- One of two upright side plates that hold a small camera in the nose of a drone. The pilot sets its tilt by hand, from level to 40 degrees up, and clamps it.
- Datum: the tilt axis; forward and up are positive.
- Camera: 7 g, M2 side threads on the axis and 5.5 mm above it when level.
- Frame plates: inner faces 12.5 mm above and below the axis, 1.2 mm thick above and 1.5 mm below. Each has a slot 2.1 mm wide and 8.5 mm long with round ends, centred 10 mm behind the axis. From 4 mm ahead of the axis a notch for the camera leaves the side plate's edges uncovered.
- An upright 6 mm post stands 6.5 mm ahead of the axis, just outside the plate, and blocks a key there.
- The plate must not rattle in flight.
- Outdoors; 6,000 a year.

Both camera screws should clamp, and one should also limit the tilt. So the pivot is a 2.2 mm hole, and the second screw runs in an arc slot of 5.5 mm radius whose ends stop it at 0 and 40 degrees. The arc runs up and back from the axis, away from the post, so a key always reaches the screw.

2 mm 7075-T6 sheet, routed, fits the straight part of the 2.1 mm frame slots directly. A tab at top and bottom, 6.6 mm long, locates the plate without screws. Each reaches 1.2 mm beyond the frame plate's inner face: flush above, and just below the surface underneath. Tabs 7 mm long would run 0.3 mm into the slots' round ends, where the width is down to 2.01 mm: sheet slightly over size, or anodised, jams there. At the ends of the 6.6 mm tabs the slot is 2.09 mm wide.

The body is 25.08 mm high in a 25 mm gap, so at nominal size the frame nips it by 0.08 mm. That alone does not rule out a rattle: posts 0.1 mm too long and a body routed 0.05 mm too low leave 0.07 mm of play. So a drop of neutral-cure silicone must go into each frame slot at assembly. It also takes up the tabs' play along the slots, 0.2 mm each way. A round cutter leaves a radius in inner corners; 2.2 mm reliefs beside the tabs keep that radius off the seat. Ahead of the tab the edges bear on about 8.5 mm, as far as the frame's camera notch; behind the tab the relief meets the body's rounded corner and leaves only a point. An 8 x 14 mm window opens the rear half.

The part in FreeCAD (millimetres):

```python
"""Camera plate. Lies flat, with the camera's pivot at the origin, x forward and y up."""

import math

import FreeCAD as App
import Part
from FreeCAD import Vector

TOP_T = 1.2
GAP = 25
M2_CLEAR = 2.2
CORNER_R = 2
TAB_Y = 67
TAB_L = 6.6  # longer tabs jam in the round ends of the frame's slots
CAMERA_Y = 77
CAMERA_RANGE = (0, 40)
CAMERA_LOCK = 5.5
CHEEK_T = 2
CHEEK_Y = (59.5, 84)
CHEEK_RELIEF = 2.2
CHEEK_H = GAP + 0.08  # a little over the spacers, so the plates nip it


def polar(radius, angle):
    a = math.radians(angle)
    return Vector(radius * math.cos(a), radius * math.sin(a), 0)


rear, front = (y - CAMERA_Y for y in CHEEK_Y)
tab = TAB_Y - CAMERA_Y

side = CHEEK_H / 2
tab_end = GAP / 2 + TOP_T
tab_rear, tab_front = tab - TAB_L / 2, tab + TAB_L / 2
bend = CORNER_R * (1 - math.sqrt(0.5))

# the half on +y, from the front round to the rear
outline = Part.Wire([
    Part.LineSegment(Vector(front, 0, 0), Vector(front, side - CORNER_R, 0)).toShape(),
    Part.Arc(
        Vector(front, side - CORNER_R, 0),
        Vector(front - bend, side - bend, 0),
        Vector(front - CORNER_R, side, 0),
    ).toShape(),
    Part.LineSegment(Vector(front - CORNER_R, side, 0), Vector(tab_front + CHEEK_RELIEF, side, 0)).toShape(),
    # the cutter's reliefs beside the tabs
    Part.Arc(
        Vector(tab_front + CHEEK_RELIEF, side, 0),
        Vector(tab_front + CHEEK_RELIEF / 2, side - CHEEK_RELIEF / 2, 0),
        Vector(tab_front, side, 0),
    ).toShape(),
    Part.LineSegment(Vector(tab_front, side, 0), Vector(tab_front, tab_end, 0)).toShape(),
    Part.LineSegment(Vector(tab_front, tab_end, 0), Vector(tab_rear, tab_end, 0)).toShape(),
    Part.LineSegment(Vector(tab_rear, tab_end, 0), Vector(tab_rear, side, 0)).toShape(),
    # this relief runs straight into the rear corner's round
    Part.Arc(
        Vector(tab_rear, side, 0),
        Vector(tab_rear - CHEEK_RELIEF / 2, side - CHEEK_RELIEF / 2, 0),
        Vector(rear + CORNER_R, side, 0),
    ).toShape(),
    Part.Arc(
        Vector(rear + CORNER_R, side, 0),
        Vector(rear + bend, side - bend, 0),
        Vector(rear, side - CORNER_R, 0),
    ).toShape(),
    Part.LineSegment(Vector(rear, side - CORNER_R, 0), Vector(rear, 0, 0)).toShape(),
    Part.LineSegment(Vector(rear, 0, 0), Vector(front, 0, 0)).toShape(),
])
half = Part.Face(outline).extrude(Vector(0, 0, CHEEK_T))
plate = half.fuse(half.mirror(Vector(0, 0, 0), Vector(0, 1, 0))).removeSplitter()

window = Part.makeBox(8, 14, CHEEK_T, Vector(tab - 0.5 - 4, -7, 0))
window = window.makeFillet(3, [e for e in window.Edges if e.BoundBox.ZLength > CHEEK_T / 2])

pivot = Part.makeCylinder(M2_CLEAR / 2, CHEEK_T)

# its ends stop the tilt; it curves away from the nose post, so a key reaches the screw
start = CAMERA_RANGE[0] + 91
end = start + CAMERA_RANGE[1] - CAMERA_RANGE[0] - 2
middle = (start + end) / 2
r = M2_CLEAR / 2
inner, outer = CAMERA_LOCK - r, CAMERA_LOCK + r
sweep_of_lock = Part.Wire([
    Part.Arc(polar(outer, start), polar(outer, middle), polar(outer, end)).toShape(),
    Part.Arc(polar(outer, end), polar(CAMERA_LOCK, end) + polar(r, end + 90), polar(inner, end)).toShape(),
    Part.Arc(polar(inner, end), polar(inner, middle), polar(inner, start)).toShape(),
    Part.Arc(polar(inner, start), polar(CAMERA_LOCK, start) + polar(r, start - 90), polar(outer, start)).toShape(),
])
lock = Part.Face(sweep_of_lock).extrude(Vector(0, 0, CHEEK_T))

result = plate.cut(window).cut(pivot).cut(lock)
Part.show(result)
```
